I need the insulator that brings one 10 kV conductor through a transformer's cover, outdoors. Impulse level is 75 kV; give it at least 400 mm of creepage in air. 600 a year.

Heights are from its seat. The seat's seal is 70 mm inside and 87 outside, round a 74 mm hole. The cover's underside is at -33, with oil below. Four M10 studs on a 123 mm circle reach up to +53. A clamp ring with an 86 mm bore comes in from the side in two halves and presses down round the foot. Its nuts need room for fingers and a spanner.

The conductor is a 12 mm rod in a 21 mm paper tube. At the top it is sealed by a rubber ring, 30 mm outside. At the bottom it carries a key, 18 mm wide and 10.5 high, that must not turn. The key stands on a shoulder, which a cushion and a disc spring keep 4.4 mm below the insulator. Oil has to fill the inside. The line can pull 500 N sideways, 97 mm above the top.

Glazed porcelain stands sun, rain and hot oil. It is turned and slotted before firing, while it is soft.

The tail is 70 across, fits the seal and reaches to -54, so 21 mm stands in the oil. A collar of 106, 22 high, passes between the studs and gives the clamp a 10 mm ledge. The 80 mm body clears the clamp's bore.

The lowest shed's rim is at +100, which leaves 47 over the studs for the nuts. Four sheds, 160 and 190 in turn, slope down to their rims to shed rain. With the body's straight lengths they give about 540 mm of creepage in a height of 244.

The bore is 22 for the paper tube and narrows to 14 in the last 10 mm, to make a land for the top seal. A slot across the tail, 19.5 wide and 8 deep, holds the key and lets oil in.

At the collar the pull gives 500 × 319 = 160,000 N mm. On a section modulus of 50,000 mm³ that is 3.2 MPa.

The model, in OpenSCAD:

```openscad
// HV porcelain. The slot across its tail takes the conductor's key, and lets the oil up the bore, which is bled by slackening the nut at the conductor's top.

$fn = 120;
eps = 0.01;

HV_TAIL_D = 70;
HV_TAIL_L = 54;
HV_COLLAR_D = 106;
HV_COLLAR_H = 22;
HV_BORE = 22;
HV_BODY_H = 244;
HV_BODY_D = 80;
HV_SHEDS = [[104, 160], [134, 190], [164, 160], [194, 190]];  // height and diameter of each shed
KEY_SLOT = [19.5, 8];
HV_NECK = [14, 10];
shed_fillet = 3.5;

// Rounds the outer and inner corners of a profile.
module rounded(r) {
    offset(r = -r, $fn = 24) offset(delta = r)
        offset(r = r, $fn = 24) offset(delta = -r)
            children();
}

// Half section of a turned insulator: the foot's [radius, z] points, then a body with rounded sheds.
module porcelain(foot, bore, body_d, height, sheds) {
    r = body_d / 2;
    bottom = foot[0][1];
    foot_top = foot[len(foot) - 1][1];
    root = foot_top - 2 * shed_fillet;  // the body starts inside the collar
    ribs = [for (s = sheds)
            for (p = [[r, s[0]], [s[1] / 2, s[0] - 4], [s[1] / 2, s[0] + 4], [r, s[0] + 18]]) p];

    difference() {
        union() {
            polygon(concat([[0, bottom]], foot, [[0, foot_top]]));
            rounded(shed_fillet)
                polygon(concat([[-r, root], [r, root]], ribs, [[r, height], [-r, height]]));
        }
        translate([-r - eps, bottom - eps])
            square([r + eps + bore / 2, height - bottom + 2 * eps]);
    }
}

tail = HV_TAIL_D / 2;
collar = HV_COLLAR_D / 2;
foot = [
    [tail - 4, -HV_TAIL_L], [tail, 4 - HV_TAIL_L], [tail, 0],
    [collar, 0], [collar, HV_COLLAR_H], [HV_BODY_D / 2, HV_COLLAR_H]
];

difference() {
    rotate_extrude()
        difference() {
            porcelain(foot, HV_NECK[0], HV_BODY_D, HV_BODY_H, HV_SHEDS);
            // bore, up to the neck
            translate([0, -HV_TAIL_L - eps])
                square([HV_BORE / 2, HV_TAIL_L + HV_BODY_H - HV_NECK[1] + eps]);
        }
    // key slot
    translate([-HV_TAIL_D, -KEY_SLOT[0] / 2, -HV_TAIL_L - eps])
        cube([2 * HV_TAIL_D, KEY_SLOT[0], KEY_SLOT[1] + eps]);
}
```
